A barista changes the height of a grinder's portafilter cradle by hand, without tools, and this screw then locks it: its tip presses on the side of an 8 mm stainless rod. It runs in an M4 thread through a zinc casting whose outer side is 7.3 mm from the rod's face; on one side of the machine the rod can lie 0.35 mm further in. The cradle carries 30 N, and either of its two screws should hold that alone. Fingers are often wet, and nothing stands in the way outside the casting. Two go on each machine, 20,000 a year.

Wet fingers manage about 0.2 Nm on a small knurled head. On an M4 thread that gives roughly 0.2/(0.2 × 0.004) = 250 N at the tip. The rod is gripped between the tip and the far side of its guide, so at a friction of 0.15 it holds 2 × 0.15 × 250 = 75 N, more than twice the load.

The head is 12 mm across and 4 thick. A 7 mm neck, 3.5 long, holds it away from the casting and leaves room for fingertips behind it.

The threaded shank is 9 mm long. With the tip on the rod, 1.7 mm still shows outside the casting, or 1.3 where the rod lies further in, so the neck never touches first and steals the clamping force. A 0.5 mm chamfer at the tip starts the thread.

It is turned, threaded and knurled in one go from stainless 303 bar, then parted off.

The model, in CadQuery:

```python
"""Thumb screw."""

import cadquery as cq

THUMB_SHANK = 9
THUMB_NECK = (7, 3.5)
THUMB_HEAD = (12, 4)

neck = THUMB_SHANK + THUMB_NECK[1]
head = (
    cq.Workplane("XY", origin=(0, 0, neck))
    .circle(THUMB_HEAD[0] / 2)
    .extrude(THUMB_HEAD[1])  # knurled
    .edges("%CIRCLE")
    .chamfer(0.4)
)
shank = (
    cq.Workplane("XY")
    .circle(4 / 2)
    .extrude(THUMB_SHANK)
    .faces(">Z")
    .workplane()
    .circle(THUMB_NECK[0] / 2)
    .extrude(THUMB_NECK[1])
)

result = head.union(shank).faces("<Z").edges().chamfer(0.5)
```
